A laser cutter's front doorway needs an upright on its right side that both front doors shut against. Measure x from the bay wall's face, z from the floor sheet's top, and depth back from the plane where the doors seat; the wall stops 4 mm behind that plane. The doors start at x = 40, and their latch bolts, at z = 382 and 599, reach back to x = 48 and catch 2 mm behind the plane. Two door switches need openings 12 wide and 26 high at x = 60, z = 450 and 530. A lug between them, at z = 490, is welded on and carries 16 N. The console's column is held by three M5 screws from behind at x = 13, z = 95, 325 and 605, which may take a 1 kN downward shock together. A tray from x = 58 outward slides past below z = 90. We build 300 a year.

The bolts catch 2 mm behind the seating plane, so the jamb is 2 mm DC01 sheet, laser cut, folded and welded in.

Its face runs from x = 0 to 55. That gives the bolts 7 mm of catch and leaves 3 mm for the tray. The switches sit further out, so only there, from z = 425 to 555, a tab widens the face to x = 74. It ends short of both latches and also backs the lug.

A 40 mm flange along the full 640 mm height lies against the bay wall, which ends 40 mm lower, and a 20 mm foot stands on the floor; both are welded. They hold the face that the doors strike.

The column's screws pass through 5.5 mm holes. A shock of 1 kN puts 333 N on each, or 333 / (5 × 2) = 33 MPa in the sheet. The coating is masked where parts are screwed on.

The part in CadQuery (millimetres):

```python
"""Right jamb. Its tab carries the switches of the front panel and the front strip.

It is drawn where it stands in the cabinet: the brief's zero is at x = 192, y = 1350, z = 195, and depth runs towards -y.
"""

import cadquery as cq

CLEAR = {3: 3.4, 4: 4.5, 5: 5.5, 6: 6.6, 8: 9}  # clearance holes
WALL = 2
FRONT = 1370
FLOOR = 195
OPENING, BAY = 230, 190  # edge of the lid opening, and wall of the electrical bay
DOOR_DEEP = 20
STOP_LAP = 17
JAMB_TOP = 835
SWITCH_HOLE, SWITCH_X, SWITCH_Z = (26, 12), 252, (645, 725)

JAMB_FACE = FRONT - DOOR_DEEP
COLUMN_SCREWS = [(OPENING - 25, z) for z in (290, 520, 800)]
DOOR_SWITCHES = [(SWITCH_X, z) for z in SWITCH_Z]

BEND = 2 * WALL  # outside radius of a bend
x, edge = BAY + WALL, OPENING + STOP_LAP
tip, low, high = SWITCH_X + 14, SWITCH_Z[0] - 25, SWITCH_Z[1] + 25
back, flange = JAMB_FACE - 40, JAMB_FACE - 20


def near(*point):
    return cq.selectors.NearestToPointSelector(point)


# face and side flange
mid_z = (FLOOR + JAMB_TOP) / 2
body = (
    cq.Workplane("XY", origin=(0, 0, FLOOR))
    .polyline([
        (x, back), (x, JAMB_FACE), (edge, JAMB_FACE),
        (edge, JAMB_FACE - WALL), (x + WALL, JAMB_FACE - WALL), (x + WALL, back),
    ])
    .close()
    .extrude(JAMB_TOP - FLOOR)
    .edges(near(x, JAMB_FACE, mid_z)).fillet(BEND)
    .edges(near(x + WALL, JAMB_FACE - WALL, mid_z)).fillet(WALL)
)

# open corner at the foot, with a relief where the bottom flange ends
notch = (
    cq.Workplane("YZ", origin=(x, 0, 0))
    .polyline([
        (flange - WALL, FLOOR), (JAMB_FACE, FLOOR), (JAMB_FACE, FLOOR + BEND),
        (flange, FLOOR + BEND), (flange, FLOOR + BEND + WALL), (flange - WALL, FLOOR + BEND + WALL),
    ])
    .close()
    .extrude(edge - x)
)

# bottom flange, running up into the face
mid_x = (x + BEND + edge) / 2
foot = (
    cq.Workplane("YZ", origin=(x + BEND, 0, 0))
    .polyline([
        (flange, FLOOR), (JAMB_FACE, FLOOR), (JAMB_FACE, FLOOR + 20),
        (JAMB_FACE - WALL, FLOOR + 20), (JAMB_FACE - WALL, FLOOR + WALL), (flange, FLOOR + WALL),
    ])
    .close()
    .extrude(edge - x - BEND)
    .edges(near(mid_x, JAMB_FACE, FLOOR)).fillet(BEND)
    .edges(near(mid_x, JAMB_FACE - WALL, FLOOR + WALL)).fillet(WALL)
)

tab = cq.Workplane("XY", origin=(edge - WALL, JAMB_FACE - WALL, low)).box(
    tip - edge + WALL, WALL, high - low, centered=False
)

face = cq.Workplane("XZ", origin=(0, JAMB_FACE, 0))
screws = face.pushPoints(COLUMN_SCREWS).circle(CLEAR[5] / 2).extrude(WALL)
switches = (
    face.pushPoints(DOOR_SWITCHES)
    .rect(SWITCH_HOLE[1], SWITCH_HOLE[0])
    .extrude(WALL)
    .edges("|Y").fillet(1)
)

result = body.cut(notch).union(foot).union(tab).cut(screws).cut(switches)
```
